A cabinet door tilts outward about its lower edge before it is lifted off. Your part sits on the door's inner face and stops the tilt at 8°. Each door has two, one near each side, and a robot has two doors: 240 a year.

Depths are measured inward from the door's inner face, widths from its middle, heights from its lower edge.

- The part works 82 up.
- A fixed catch reaches towards the middle and ends at 269 wide. Its rear side is 5.2 deep, and it is 6 thick in height, with its middle 83.8 up. From 276 wide outward it runs back to the post behind it.
- Behind the catch is a post, its face 22.5 deep, from 268.5 outward.
- Vent slots in the door reach out to 215.
- With the door tilted, lifting it must carry the part up past the catch.

Someone leaning on the open door's top edge with 50 N puts about 120 N on each of the two. The door is 1.5 mm DC01 and gets its paint afterwards.

At 82 mm up, 8° of tilt moves a point about 12 mm outward. The catch's rear side is 5.2 deep, so the face that meets it must start 17 deep. That leaves room for a finger 4 mm thick in front of the post, with 1.5 mm to spare when the door is shut.

I cut the whole hook flat from 2.5 mm DC01, the door's own steel, and weld it on edge along 32 mm of the door, clear of the vents. It tapers from that long foot to the finger, which reaches 7 mm sideways and laps the catch by 5. Because the plate lies level and is thin, the hook passes the catch when the door is lifted.

120 N acts about 4.5 mm out on the finger's 2.5 x 4 section. That is 81 MPa, well below yield. It needs no bends and no machining.

The model, in OpenSCAD:

```openscad
// Door hook. On the door's inner face; it meets the catch when the door is tilted, and is lifted over it.
//
// Drawn with the door shut: x is the width from the door's middle, y points outward with the door's inner face at 278.5, and z = 0 is the plate's middle, 82 above the door's lower edge.

$fn = 96;

WIDTH = 560;
SKIN = 1.5;
SIDE_Y = WIDTH / 2;
HOOK_X = 267;
HOOK_W = 4;
HOOK_T = 2.5;
TUBE = 30;
FRAME_Y = 241;
BEND_R = 2;

FRAME_SIDE = FRAME_Y + TUBE / 2;

// Points of an arc from angle a to angle b
function arc(centre, r, a, b, steps = 12) =
    [for (i = [0:steps]) centre + r * [cos(a + (b - a) * i / steps), sin(a + (b - a) * i / steps)]];

module hook() {
    x = HOOK_X;
    y = FRAME_SIDE + 1.5;
    face = SIDE_Y - SKIN;
    slope = atan2(face - 4 - y, 26);  // of the edge from x - 32 to x - 6

    linear_extrude(HOOK_T, center = true)
        polygon(concat(
            [[x - 32, face], [x - 32, face - 4]],
            arc([x - 6 + BEND_R * tan(slope / 2), y + BEND_R], BEND_R, 270 - slope, 270),
            [[x + 7, y], [x + 7, y + HOOK_W], [x, y + HOOK_W], [x, face]]
        ));
}

hook();
```
